In each finger of a robotic hand this part is the cross-piece between two joints: the finger bends on it by 70°, and it swings 10° each way on the palm. With the bending axis as datum, z along the finger and x toward the palm's front, it holds two 3.4 mm stub axles rooted 2.4 mm deep, on which the finger's ears turn, 4.5 mm in radius and 11 mm apart; the swing axis lies along x at z −11, on 2 mm pins in the ends of a fixed head that spans x −7.9 to 11.2, is 14.6 mm wide from x −5.3 to 5 but only 4.8 mm at its two ends, has a slot for the middle rod and rises to z −8.6. Two rods with 5 mm eyes pass at x 8, 5.2 mm to either side, a third rod with a 5 mm wide crank and a sensor lead pass in the middle, the next finger stands 19 mm away, and at peak the finger presses down with 930 N; 1,600 a year.

Three rods and a fixed head must pass through a part that has less than 19 mm of width, so what remains is thin. The yoke is 17.2 mm wide, and beside the two outer rods only side walls 0.9 mm thick and 6 mm high are left.

Of the 930 N, the front swing pin takes about 395 N. At the start of those walls that makes 395 N × 7.8 mm / 10.8 mm³ = 285 MPa. A notch in their lower edge leaves only 5.2 mm of height at x 8.6: 395 N × 3.7 mm / 8.1 mm³ = 180 MPa, and about twice that at the notch's root. I therefore mill it from stainless 420 bar bought tempered to a yield of 600 MPa, which needs no hardening afterwards that could warp it.

A tongue 10.8 mm wide stands between the finger's ears with 0.1 mm to spare on each side. A 6 mm channel splits it for crank and lead, leaving two 2.4 mm walls for the stub axles. The end walls are 2 mm thick and hold the swing pins, with rounded lobes under the holes. Both pin holes are cut in line from the front.

CAD program (FreeCAD, mm):

```python
"""Knuckle yoke."""

import FreeCAD as App
import Part
from FreeCAD import Vector
from math import acos, asin, atan2, cos, dist, pi, sin, tan

PIN_SEAT = 2  # the smallest reamer, so the hinges take oversize pins
SWING_Z = -11
ROOF_HALF = 7.3
YOKE_X0, YOKE_X1, YOKE_WALL, YOKE_HALF, YOKE_Z0, YOKE_Z1, YOKE_CAP = -10, 13.3, 2, 8.6, -11, -5, 6.5
YOKE_NOTCHES, YOKE_NOTCH_R = (-7.6, 8.6), 0.8
BUSH_PRESS = 0.02
SLEEVE_D = 3.4
SLEEVE_SEAT = SLEEVE_D - BUSH_PRESS
BACK = 6.5
ROOT_EAR = 4.5
CHANNEL = 6


def joined(bends):
    """A face from (start, middle, end) arcs and (point,) corners, with lines between them."""
    edges = []
    for bend, following in zip(bends, bends[1:] + bends[:1]):
        if len(bend) == 3:
            edges.append(Part.Arc(*bend).toShape())
        if (bend[-1] - following[0]).Length > 1e-6:
            edges.append(Part.LineSegment(bend[-1], following[0]).toShape())
    return Part.Face(Part.Wire(edges))


def outline(*corners):
    """A polygon; a third number rounds that corner."""
    points, bends = [Vector(c[0], c[1], 0) for c in corners], []
    for k, (corner, p) in enumerate(zip(corners, points)):
        if len(corner) == 2 or not corner[2]:
            bends.append((p,))
            continue
        u, v = (points[k - 1] - p).normalize(), (points[(k + 1) % len(points)] - p).normalize()
        half, r = acos(u.dot(v)) / 2, corner[2]
        bends.append((p + u * (r / tan(half)), p + (u + v).normalize() * (r / sin(half) - r), p + v * (r / tan(half))))
    return joined(bends)


def both_sides(*corners):
    """A polygon that is symmetric about its first axis."""
    return outline(*corners, *[(c[0], -c[1], *c[2:]) for c in reversed(corners)])


def oblong(u0, u1, v0, v1, r=0):
    return outline((u0, v0, r), (u1, v0, r), (u1, v1, r), (u0, v1, r))


def lever(*hubs):
    """The outline laid anticlockwise round hubs (u, v, radius); a negative radius is a hollow, 0 a corner."""
    normals = [atan2(b[1] - a[1], b[0] - a[0]) - pi / 2 + asin((a[2] - b[2]) / dist(a[:2], b[:2])) for a, b in zip(hubs, hubs[1:] + hubs[:1])]
    bends = []
    for k, (u, v, r) in enumerate(hubs):
        start = normals[k - 1]
        sweep = (normals[k] - start) % (2 * pi) if r > 0 else -((start - normals[k]) % (2 * pi))
        bends.append(tuple(Vector(u + r * cos(start + sweep * t), v + r * sin(start + sweep * t), 0) for t in ((0, 0.5, 1) if r else (0,))))
    return joined(bends)


X, Y, Z = Vector(1, 0, 0), Vector(0, 1, 0), Vector(0, 0, 1)
FAR = 60  # well outside a piece


def along_x(face, a, b):
    """Extrudes a face in (y, z)."""
    face.Placement = App.Placement(X * a, App.Rotation(Vector(1, 1, 1), 120))
    return face.extrude(X * (b - a))


def along_y(face, a, b):
    """Extrudes a face in (x, z)."""
    face.Placement = App.Placement(Y * a, App.Rotation(X, 90))
    return face.extrude(Y * (b - a))


def along_z(face, a, b):
    face.Placement = App.Placement(Z * a, App.Rotation())
    return face.extrude(Z * (b - a))


tongue, inner0, inner1 = 5.4, YOKE_X0 + YOKE_WALL, YOKE_X1 - YOKE_WALL
inside, cradle = ROOF_HALF + 0.4, ROOT_EAR + 0.5

yoke = along_y(outline((YOKE_X0, YOKE_Z0), (YOKE_X1, YOKE_Z0), (YOKE_X1, YOKE_Z1, 1), (-cradle - 0.3, YOKE_Z1, cradle), (-cradle - 0.6, 2, 1.5), (YOKE_X0, 2, 2)), -YOKE_HALF, YOKE_HALF)
for profile in (
    outline((YOKE_X0, YOKE_Z1), (-BACK, YOKE_Z1), (-BACK, 2.5), (-BACK - 0.9, YOKE_CAP, 0.6), (YOKE_X0, 4, 3)),
    lever((-BACK, YOKE_Z1, 0), (3.8, YOKE_Z1, 0), (0, 0, 3.8), (-BACK, 2.5, 0)),
):
    yoke = yoke.fuse(along_y(profile, -tongue, tongue)).removeSplitter()
yoke = yoke.common(along_z(both_sides((YOKE_X1, YOKE_HALF, 3.5), (YOKE_X0, YOKE_HALF, 3)), -FAR, FAR)).removeSplitter()

for pocket in (
    along_z(oblong(3.8, inner1, -inside, inside, 1.6), -FAR, FAR),  # for the two bend rods
    along_z(oblong(inner0, 6, -CHANNEL / 2, CHANNEL / 2, 1.6), -FAR, FAR),  # for the bell crank and the sensor's lead
    along_z(oblong(inner0, inner1, -inside, inside, 1.6), -FAR, SWING_Z + 4.2),  # for the frame's head
    along_z(oblong(inner0, -4.4, -4.7, 4.7, 1.6), -FAR, -2),  # lets the lead pass beside it
):
    yoke = yoke.cut(pocket).removeSplitter()

for x in (YOKE_X0, inner1):
    ear = along_x(lever((0, SWING_Z, 2.3), (4.8, YOKE_Z0 + 0.2, 0), (-4.8, YOKE_Z0 + 0.2, 0)), x, x + YOKE_WALL)
    yoke = yoke.fuse(ear).removeSplitter()

for x in YOKE_NOTCHES:
    for side in (-1, 1):
        yoke = yoke.cut(Part.makeCylinder(YOKE_NOTCH_R, FAR, Vector(x, side * (inside - 1.5), YOKE_Z0), Y * side))
yoke = yoke.cut(Part.makeCylinder(PIN_SEAT / 2, FAR, Vector(YOKE_X0, 0, SWING_Z), X))
yoke = yoke.cut(Part.makeCylinder(SLEEVE_SEAT / 2, 2 * FAR, Vector(0, -FAR, 0), Y))

result = yoke.removeSplitter()
Part.show(result)
```
